This part carries a robot's torch mount and feeds it current. Heights run from its wrist-side end.
- Wrist side: an insulating disc, bore 34.04 mm, bears at height 4. A 6 mm dowel stands 3.5 mm out of it, at radius 28.5, -90°.
- Six bushes, 7.55 mm across and 6.4 mm long, press in from height 10.5 on a 57 mm circle, first at 0°.
- Grip a 15 h6 cable plug, heights 6.5 to 28, nose 11 mm to 34, locking groove at 19.5.
- At height 45: a 40 mm aluminium foot, four M4 on a 32 mm circle from 45°, two 3 mm pins standing 3 mm out at radius 16.5, 0° and 165°.
- Gas tube: 11.9 mm tail, 5.2 mm long, below a 15 mm collar seated at 42.
- Spring seat: 25.9 mm across, rests at height 45; its 15.9 mm spigot reaches 1.4 mm down.
- A 4.5 mm wire liner runs through the middle, with the gas round it.
- A 7.4 mm lead passes at radius 18.5, -30°.
- 350 A at 60 % duty; 150 N sideways at height 385.
- 1,000 a year.

The part has to conduct, grip a plug and hold a crash moment, so I make it in one piece from C360 brass bar: turned, then drilled and slit on the mill. A 70 mm plate, 6.5 mm thick, takes the bushes. Above it a 35 mm hub holds the plug.

A 2 mm slit and two 1.5 mm cross cuts free a pair of jaws, which one M5 screw draws shut. A second M5 breaks 0.5 mm into the socket and lies in the plug's groove.

The plate decides two of the saws. A 50 mm saw at height 16.2 would turn 5.7 mm above it, but its 13 mm bore alone needs 6.5 mm. So the slit takes a 40 mm saw centred at y = 25, height 18.5, on collars of 14 mm at most, which clear the plate by 1 mm and the hub by 0.5 mm. For the lower cross cut, a 63 mm saw centred over the plate's edge would have only 0.5 mm under it for the arbor's screw. That cut takes a 100 mm saw centred at y = 53.5, whose arbor stands clear of the plate.

The upper cross cut leaves the weakest section. There 150 N × 358 mm bends a C-shaped remainder to about 80 MPa, which brass bears.

The waist narrows to 23 mm so that the M4 bolts can enter from below the 4.5 mm top disc. Their holes are 5 mm wide, because the bolts have to swing in past the step. The lead gets an 11 mm hole that runs on as an 8.8 mm groove up the hub.

The part in FreeCAD (millimetres):

```python
"""Flange."""

import math
import FreeCAD as App
import Part
from FreeCAD import Vector

FLANGE_D, FLANGE_H = 70, 45
PILOT_D, PILOT_H = 34, 4
DISC_TOP = 10.5
HUB_D, HUB_TOP = 35, 26
STEP_D, STEP_TOP = 28, 32
WAIST_D, WAIST_TOP = 23, 40.5
FOOT_D = 40  # the flange's small disc and the body's foot
MOUNT_HOLE, MOUNT_CIRCLE, MOUNT_COUNT = 7.5, 57, 6
DOWEL_ANGLE = -90
DOWEL_HOLE, DOWEL_HOLE_DEPTH = 6.02, 4.3
LEAD_HOLE, LEAD_RADIUS, LEAD_ANGLE = 11, 18.5, -30
LEAD_HOLE_TOP, LEAD_GROOVE = 14, 8.8  # the hole ends in a step, and a narrower groove runs on up the hub
RECESS_D, MOUTH_D, SOCKET_D, SOCKET_START = 27, 20, 15, 6.5
SOCKET_END, NOSE_D, NOSE_END = 28, 11, 34  # the socket's depths
PASSAGE_D = 6.5  # the narrowest bore: a wire liner of 4.5, and 17 mm2 round it for the gas
FUNNEL_ANGLE = 118  # a drill's cone leads the liner into this bore
FUNNEL = 0.5 / math.tan(math.radians(FUNNEL_ANGLE / 2))
GAS_BORE, GAS_BORE_START = 12, 36.5  # seat of the gas tube
CENTRING_D, CENTRING_DEPTH = 16, 3  # recess for the spring seat
SLIT_W, SLIT_SAW, SLIT_SAW_AT = 2, 40, (25, 18.5)  # the saw's centre in y and z; its run-out; collars of 14 at most clear plate and hub
JAW_CUT = 1.5  # two cuts at the back free the jaws that pinch the plug
JAW_SAWS = [(100, 53.5, 11), (63, 35, 26.3)]  # each saw's diameter, its centre in y and its underside; the lower one's arbor stands clear of the plate
BODY_BOLT_CIRCLE = 32
BODY_BOLT_HOLE = 5
CLOCK_LEAD = 0.3
CLOCK_ANGLES = (0, 165)
FOOT_PIN_R = 16.5
FOOT_PIN_HOLE = 3.01
FOOT_PIN_DEPTH = 3.2
HUB_SCREW_Z = 19.5
HUB_SCREW_SEAT = -7.5
HUB_SCREWS = [(HUB_SCREW_SEAT, y) for y in (11.5, -9.5)]  # the first draws the jaws shut; the second breaks into the socket to lie in the plug's groove
M5_CLEAR, M5_COUNTERBORE = 5.5, 10
FLANGE_OUTSIDE = [(PILOT_D, 0, 0.5), (PILOT_D, PILOT_H), (FLANGE_D, PILOT_H, 0.5), (FLANGE_D, DISC_TOP, 0.5), (HUB_D, DISC_TOP),
                  (HUB_D, HUB_TOP, 0.5), (STEP_D, HUB_TOP), (STEP_D, STEP_TOP, 1.5), (WAIST_D, STEP_TOP), (WAIST_D, WAIST_TOP),
                  (FOOT_D, WAIST_TOP, 0.3), (FOOT_D, FLANGE_H, 0.3)]
FLANGE_INSIDE = [(RECESS_D, 0, 0.5), (RECESS_D, PILOT_H), (MOUTH_D, PILOT_H), (SOCKET_D, SOCKET_START), (SOCKET_D, SOCKET_END),
                 (NOSE_D, SOCKET_END, 0.6), (NOSE_D, NOSE_END), (PASSAGE_D, NOSE_END + FUNNEL * (NOSE_D - PASSAGE_D)), (PASSAGE_D, GAS_BORE_START),
                 (GAS_BORE, GAS_BORE_START), (GAS_BORE, FLANGE_H - CENTRING_DEPTH, 0.6), (CENTRING_D, FLANGE_H - CENTRING_DEPTH), (CENTRING_D, FLANGE_H, 0.4)]


def polar(radius, angle):
    return radius * math.cos(math.radians(angle)), radius * math.sin(math.radians(angle))


def half_section(outside, inside):
    """The section of a round piece, from its two outlines."""
    corners = outside + inside[::-1]
    points = []
    for i, (d, z, *edge) in enumerate(corners):
        corner = Vector(d / 2, 0, z)
        if edge:
            for other in (corners[i - 1], corners[(i + 1) % len(corners)]):
                along = Vector(other[0] / 2, 0, other[1]) - corner
                along.normalize()
                points.append(corner + along * edge[0])
        else:
            points.append(corner)
    return Part.Face(Part.makePolygon(points + [points[0]]))


MOUNT_HOLES = [polar(MOUNT_CIRCLE / 2, k * 360 / MOUNT_COUNT) for k in range(MOUNT_COUNT)]
BOLT_ANGLES = (45, 135, 225, 315)
BODY_BOLTS = [polar(BODY_BOLT_CIRCLE / 2, angle) for angle in BOLT_ANGLES]
DOWEL_AT = polar(MOUNT_CIRCLE / 2, DOWEL_ANGLE)
LEAD_AT = polar(LEAD_RADIUS, LEAD_ANGLE)
FOOT_PINS = [polar(FOOT_PIN_R, angle) for angle in CLOCK_ANGLES]

flange = half_section(FLANGE_OUTSIDE, FLANGE_INSIDE).revolve(Vector(0, 0, 0), Vector(0, 0, 1), 360)

cuts = []
for x, y in MOUNT_HOLES:
    cuts.append(Part.makeCylinder(MOUNT_HOLE / 2, DISC_TOP, Vector(x, y, 0)))
cuts.append(Part.makeCylinder(DOWEL_HOLE / 2, DOWEL_HOLE_DEPTH, Vector(*DOWEL_AT, PILOT_H)))
# the lead's way into the wrist
cuts.append(Part.makeCylinder(LEAD_HOLE / 2, LEAD_HOLE_TOP, Vector(*LEAD_AT, 0)))
cuts.append(Part.makeCylinder(LEAD_GROOVE / 2, STEP_TOP, Vector(*LEAD_AT, 0)))
for x, y in BODY_BOLTS:
    cuts.append(Part.makeCylinder(BODY_BOLT_HOLE / 2, FLANGE_H - WAIST_TOP, Vector(x, y, WAIST_TOP)))
for x, y in FOOT_PINS:
    top = Vector(x, y, FLANGE_H)
    cuts.append(Part.makeCylinder(FOOT_PIN_HOLE / 2, FOOT_PIN_DEPTH, top, Vector(0, 0, -1)))
    cuts.append(Part.makeCone(FOOT_PIN_HOLE / 2 + CLOCK_LEAD, FOOT_PIN_HOLE / 2, CLOCK_LEAD, top, Vector(0, 0, -1)))
cuts.append(Part.makeCylinder(SLIT_SAW / 2, SLIT_W, Vector(-SLIT_W / 2, *SLIT_SAW_AT), Vector(1, 0, 0)))
for saw, y, z in JAW_SAWS:
    cuts.append(Part.makeCylinder(saw / 2, JAW_CUT, Vector(0, y, z)))
for x, y in HUB_SCREWS:
    seat = Vector(x, y, HUB_SCREW_Z)
    cuts.append(Part.makeCylinder(M5_COUNTERBORE / 2, HUB_D / 2, seat, Vector(-1, 0, 0)))
    cuts.append(Part.makeCylinder(M5_CLEAR / 2, -x, seat, Vector(1, 0, 0)))
    cuts.append(Part.makeCylinder(5 / 2, HUB_D, seat, Vector(1, 0, 0)))  # M5

for tool in cuts:
    flange = flange.cut(tool)

result = flange.removeSplitter()
Part.show(result)
```
